- Sits between two equal gears in a robot's wrist and carries the drive from one to the other.
- Both neighbours: module 1.5, 38 teeth, 18 mm wide, each on a shaft 57 mm from this one.
- Turns on a fixed 15 mm pin, in two ball bearings of 15 × 28 × 7 mm. A 2 mm shim parts their inner rings, which are clamped on the pin.
- The gear itself has no other guide endwise.
- Tooth force 500 N at each mesh, about 1.1 kN on the bearings at most; up to 5,700 rpm, reversing, in oil.
- One per robot, 2,000 a year.

Nothing but its bearings can hold this gear endwise, so they have to locate it. Each is pressed into its own seat, 7.1 mm deep, from either side. Between them a rib 1.8 mm wide and 25 in bore is left standing. It is slightly thinner than the 2 mm shim between the inner rings, so clamping the pin doesn't squeeze the balls, as long as only the first bearing goes home against the rib. The second is pressed in by both rings at once, with both rings of the first supported, until it meets the shim; its outer ring then stands 0.2 mm off the rib. Pressed home as well, it would squeeze the balls against the shim.

Two bearings and the shim make the gear 16 mm wide, which stays within its neighbours' 18. The distance of 57 mm calls for 38 teeth of module 1.5 here too.

An idler's teeth are bent both ways in every turn. At 500 N the root sees only about 55 MPa, and case-hardened 16MnCr5 stands that and the wear. The gear is hobbed, hardened, and then ground in its two seats to a tight N6, since the outer rings turn with it. More than 12 mm of steel remain between seat and tooth root.

The model, in build123d:

```python
"""Idler gear."""

import math
from dataclasses import dataclass, replace
from build123d import *

K5 = 0.01
Z = Vector(0, 0, 1)
CUT = Mode.SUBTRACT
CENTRE = ((0, 0),)


def polar(radius, angle):
    return radius * math.cos(math.radians(angle)), radius * math.sin(math.radians(angle))


def corners(wide, high):
    return tuple((i * wide / 2, j * high / 2) for i, j in ((1, 1), (-1, 1), (-1, -1), (1, -1)))


def rounded(points):
    """The corners of a polygon as (start, middle, end, centre); a point's third number is its radius, a sharp corner has no centre."""
    out = []
    for a, b, c in zip([points[-1], *points], points, [*points[1:], points[0]]):
        tip = Vector(*b[:2])
        if len(b) == 2:
            out.append((tip, tip, tip, None))
            continue
        back, on = ((Vector(*p[:2]) - tip).normalized() for p in (a, c))
        half, inward = math.radians(back.get_angle(on)) / 2, (back + on).normalized()
        centre, leg = tip + inward * (b[2] / math.sin(half)), b[2] / math.tan(half)
        out.append((tip + back * leg, centre - inward * b[2], tip + on * leg, centre))
    return out


def winding(points):
    return math.copysign(1, sum(a[0] * b[1] - a[1] * b[0] for a, b in zip(points, [*points[1:], points[0]])))


def outline(plane, points):
    """The sketch of a polygon with rounded corners."""
    turns = rounded(points[::int(winding(points))])
    with BuildSketch(plane, mode=Mode.PRIVATE) as sketch:
        with BuildLine():
            for (start, middle, end, centre), following in zip(turns, [*turns[1:], turns[0]]):
                if centre is not None:
                    ThreePointArc(start, middle, end)
                if (following[0] - end).length > 1e-5:
                    Line(end, following[0])
        make_face()
    return sketch.sketch


def oblong(wide, high, radius, x=0, y=0):
    return [(x + u, y + v, radius) if radius else (x + u, y + v) for u, v in corners(wide, high)]


def turned(points, plane=Plane.XY, mode=Mode.ADD):
    """Revolves (radius, height) about the plane's z."""
    revolve(outline(Plane(plane.origin, plane.x_dir, -plane.y_dir), points), Axis(plane.origin, plane.z_dir), mode=mode)


def prism(points, z0, z1, plane=Plane.XY, mode=Mode.ADD):
    extrude(outline(plane.offset(z0), points), z1 - z0, dir=plane.z_dir, mode=mode)


def rods(d, z0, z1, spots=CENTRE, plane=Plane.XY, mode=Mode.ADD):
    with Locations(*[plane.location * Pos(x, y, (z0 + z1) / 2) for x, y in spots]):
        Cylinder(d / 2, abs(z1 - z0), mode=mode)


def machine(features):
    for feature in features:
        feature.cut()


@dataclass
class Turning:
    """A turned shape from z = start: outside and bore are steps of (diameter, z at its end); grooves and, in the bore, recesses (root diameter, from, to);
    threads (d, pitch, tip, end)."""
    start: float
    outside: list
    bore: list = ()
    grooves: list = ()
    threads: list = ()
    lead: float = 0.5
    recesses: list = ()

    def side(self, way):
        """The (radius, z) corners of the outside (1) or the bore (-1), every sharp edge chamfered."""
        steps, z0, points = self.outside if way > 0 else self.bore, self.start, []
        for k, (d, z1) in enumerate(steps):
            rises = [way * (d - steps[j][0]) / 2 if 0 <= j < len(steps) else math.inf for j in (k - 1, k + 1)]
            tips = {z: lead for size, pitch, tip, end in self.threads if size == d for z, lead in ((tip, 0.75 * pitch * (way > 0)), (end, 0))}
            first, last = ((max(rise, 0) if rise < 1.3 * tips.get(z, self.lead) else tips.get(z, self.lead)) * bool(d) for z, rise in zip((z0, z1), rises))
            points += [(d / 2 - way * first, z0), (d / 2, z0 + first), (d / 2, z1 - last), (d / 2 - way * last, z1)]
            z0 = z1
        return list(dict.fromkeys((round(r, 4), round(z, 4)) for r, z in points)) or [(0, self.start), (0, self.end)]

    @property
    def end(self):
        return self.outside[-1][1]

    def turn(self):
        turned(self.side(1) + self.side(-1)[::-1])
        for d, z0, z1 in self.grooves:
            sleeve(2 * d, d, z0, z1, mode=CUT)
        for d, z0, z1 in self.recesses:
            rods(d, z0, z1, mode=CUT)

    def listed(self):
        return [{"male": any(d == size for size, _ in self.outside), "d": d, "pitch": pitch, "from": [0, 0, tip], "to": [0, 0, end]} for d, pitch, tip, end in self.threads]


def sleeve(d, bore, z0, z1, plane=Plane.XY, mode=Mode.ADD):
    turned([(bore / 2, z0), (d / 2, z0), (d / 2, z1), (bore / 2, z1)], plane, mode)


KEYS = {12: (4, 4, 2.5), 28: (8, 5, 3), 30: (8, 5, 3), 32: (10, 8, 5), 44: (8, 5, 3), 140: (16, 7, 4)}  # DIN 6885 B by shaft: width, height, depth in it; hollow shafts take small, low keys
CIRCLIPS = {12: (11.5, 15.5, 1), 30: (28.6, 35.6, 1.5)}  # DIN 471 by shaft: groove, outside, thickness


def key_top(shaft):
    _, high, sunk = KEYS[shaft]
    return shaft / 2 - sunk + high


def keyway_top(shaft):
    return key_top(shaft) + 0.3


def keyway(shaft, z0, z1):
    prism(oblong(keyway_top(shaft), KEYS[shaft][0], 0, keyway_top(shaft) / 2), z0, z1, mode=CUT)


def clip_room(shaft):
    """How far a shaft stands out of a hub for its circlip."""
    return 1 + 2 * CIRCLIPS[shaft][2]


def flank(module, teeth, backlash, radii=()):
    """(radius, half the tooth's angle) along an involute flank of 20 degrees, from root to tip."""
    pitch, pressure = module * teeth / 2, math.radians(20)
    base, root, tip = pitch * math.cos(pressure), pitch - 1.25 * module, pitch + module
    half = (math.pi * module / 2 - backlash) / (2 * pitch) + math.tan(pressure) - pressure
    low = max(base, root)
    rolls = [(r, math.acos(min(base / r, 1))) for r in radii or (root, low, (3 * low + 2 * tip) / 5, tip)]
    return [(r, math.degrees(half - math.tan(a) + a)) for r, a in rolls]


@dataclass(frozen=True)
class Spur:
    module: float
    teeth: int
    wide: float
    backlash: float = 0.1

    @property
    def tip(self):
        return self.module * (self.teeth + 2)

    @property
    def hub_bore(self):
        """Of the hub that takes it as a spline."""
        return self.module * (self.teeth - 1)

    def cut(self, z0=0):
        """Cuts the tooth gaps out of the blank."""
        side = flank(self.module, self.teeth, self.backlash)
        left, right = [polar(r, a) for r, a in side], [polar(r, 360 / self.teeth - a) for r, a in side]
        with BuildSketch(Plane.XY.offset(z0), mode=Mode.PRIVATE) as gap:
            with BuildLine():
                Polyline(*dict.fromkeys([left[1], left[0], right[0], right[1]]))
                ThreePointArc(*right[1:])
                Polyline(right[3], polar(self.tip / 2 + self.module, 180 / self.teeth), left[3])
                ThreePointArc(*left[1:])
            make_face()
        slot = Solid.extrude(gap.sketch.face(), Z * self.wide)
        add([Rot(0, 0, 360 * k / self.teeth) * slot for k in range(self.teeth)], mode=CUT)


BEARINGS = {"6000": (10, 26, 8), "6002": (15, 32, 9), "6004": (20, 42, 12), "6005": (25, 47, 12), "6006": (30, 55, 13), "6902": (15, 28, 7),
            "16004": (20, 42, 8), "61809": (45, 58, 7), "61815": (75, 95, 10), "61830": (150, 190, 20), "61907": (35, 55, 10), "SL04 5008": (40, 68, 38)}


@dataclass(frozen=True)
class Mitre:
    module: float
    teeth: int
    face: int
    bore: int
    hub: int
    front: int
    back: int
    recess: int  # in its front, for the circlip

    @property
    def key(self):
        return self.bore, self.back - self.front

    @property
    def middle(self):
        return (self.back + self.front) / 2

    @property
    def shaft_end(self):
        return self.front - clip_room(self.bore)


A6_MITRE = Mitre(2, 20, 9, 12, 24, 14, 32, 20)
GEAR_LIFT = 2
CROSS_SHIM = (15, 21, GEAR_LIFT)  # bore, outside and thickness of the shim between the inner rings
TRANSFER = Spur(1.5, 38, A6_MITRE.key[1])
IDLER, IDLER_SEAT = replace(TRANSFER, wide=2 * BEARINGS["6902"][2] + CROSS_SHIM[2]), BEARINGS["6902"][2] + 0.1  # a rib between its two bearings locates it; a shim parts their inner rings
IDLER_BORE = BEARINGS["6902"][1] - 1.5 * K5
IDLER_BLANK = Turning(0, [(IDLER.tip, IDLER.wide)], [(IDLER_BORE, IDLER_SEAT), (25, IDLER.wide - IDLER_SEAT), (IDLER_BORE, IDLER.wide)], lead=0.3)
spur = IDLER
blank = IDLER_BLANK
shaft = None
cuts = ()

with BuildPart() as gear:
    blank.turn()
    spur.cut()
    if shaft:
        keyway(shaft, blank.start, blank.end)
    machine(cuts)

result = gear.part
```
